This plate closes the top of a crawler's hull and carries the slewing ring on which the turret turns. Datum: the slew axis and the face on which the ring's inner race sits.

- Inner race: 398 mm pilot diameter, held by twenty M12 bolts on a 356 mm circle that reach 15 mm below the face.
- Rotary union: 100 mm body through the middle, with a 144 mm flange seated 4 mm above the face and four M8 screws on a 124 mm circle.
- Hull walls: 10 mm plates, 330 mm apart inside, welded to the underside.
- Front deck sheet: lies on top from 185 mm ahead of the axis, outside a 480 mm circle.
- Rear deck sheet: starts 245 mm behind the axis and is welded to your plate.

The tracks leave 580 mm across. The ring brings up to 8 kN·m of overturning and 2 kN·m of slewing torque, and it needs a flat seat. Water that gets inside the ring must drain. Build 150 a year.

Welding to the hull will warp any plate, and the race needs a flat seat. So the plate is laser-cut from 20 mm S355, tapped, welded in, and only then faced.

The facing is a ring-shaped recess, 4 mm deep and 398.1 mm across, which also centres the race. It leaves 16 mm of steel for the bolts' 15 mm of thread. Overturning pulls the worst bolt with 4 x 8,000 / (20 x 0.356) = 4.5 kN, which is modest for M12.

Three bolt holes on each side open onto the hull walls, and their bolts end only 1 mm above the plate's underside. Once the plate is welded in, the walls stop a tap before it has cut thread that deep, so all twenty holes are tapped before welding. A weld run past these six would fill the thread and stop the bolt, so the walls' welds stop 10 mm short of them on either side. That leaves 394 of the 490 mm along each wall. The model notes both instructions beside the holes.

Inside the recess a 178 mm land keeps its full height for the union's flange, round a 101 mm hole. Two 10 mm holes in the recess let water out, and four 5.5 mm holes hold the facing fixture. At 490 x 500 mm the plate gives the front deck two corners to lie on, and its rear edge meets the rear deck.

The model, in FreeCAD:

```python
"""Ring seat. z = 0 is its underside, so the datum face lies at z = 16; ahead is -x."""

import FreeCAD as App
import Part
from FreeCAD import Vector
from math import cos, radians, sin

CLEAR = {3: 3.4, 4: 4.5, 5: 5.5, 6: 6.6, 8: 9, 10: 11, 12: 13.5}
SEAT_T = 20
SEAT_X = 245
DECK_Y = 250
WEEP_D = 10
BALL_D = 400
INNER_PCD = 356
RING_BOLTS = 20
INNER_PILOT = BALL_D - 2
PILOT_PLAY = 0.1
RECESS = 4
RECESS_W = 110
UNION_D = 100
UNION_PCD = 124
SEAT_TOOLING = UNION_PCD


def circle_of(pcd, count, start=0):
    angles = [radians(start + 360 * k / count) for k in range(count)]
    return [(pcd / 2 * cos(a), pcd / 2 * sin(a)) for a in angles]


def rod(d, low, high, x=0, y=0):
    return Part.makeCylinder(d / 2, high - low, Vector(x, y, low))


def holes(d, *centres):
    return [rod(d, -1, SEAT_T + 1, x, y) for x, y in centres]


def race_seat(pilot, low):
    high = low + RECESS
    return rod(pilot + PILOT_PLAY, low, high).cut(rod(pilot - 2 * RECESS_W, low, high))


faced = True

part = Part.makeBox(2 * SEAT_X, 2 * DECK_Y, SEAT_T, Vector(-SEAT_X, -DECK_Y, 0))
part = part.makeFillet(20, [e for e in part.Edges if e.BoundBox.ZLength > SEAT_T / 2])

cuts = holes(12, *circle_of(INNER_PCD, RING_BOLTS))  # M12, tapped before welding; the walls' welds stop 10 short of the six holes over the walls
cuts += holes(UNION_D + 1, (0, 0))
cuts += holes(8, *circle_of(UNION_PCD, 4, 45))
cuts += holes(CLEAR[5], *circle_of(SEAT_TOOLING, 4))
cuts += holes(WEEP_D, *circle_of(INNER_PILOT - 2 * RECESS_W + 2 * WEEP_D, 2, 90))
part = part.cut(cuts)
if faced:
    part = part.cut(race_seat(INNER_PILOT, SEAT_T - RECESS))

result = part
Part.show(result)
```
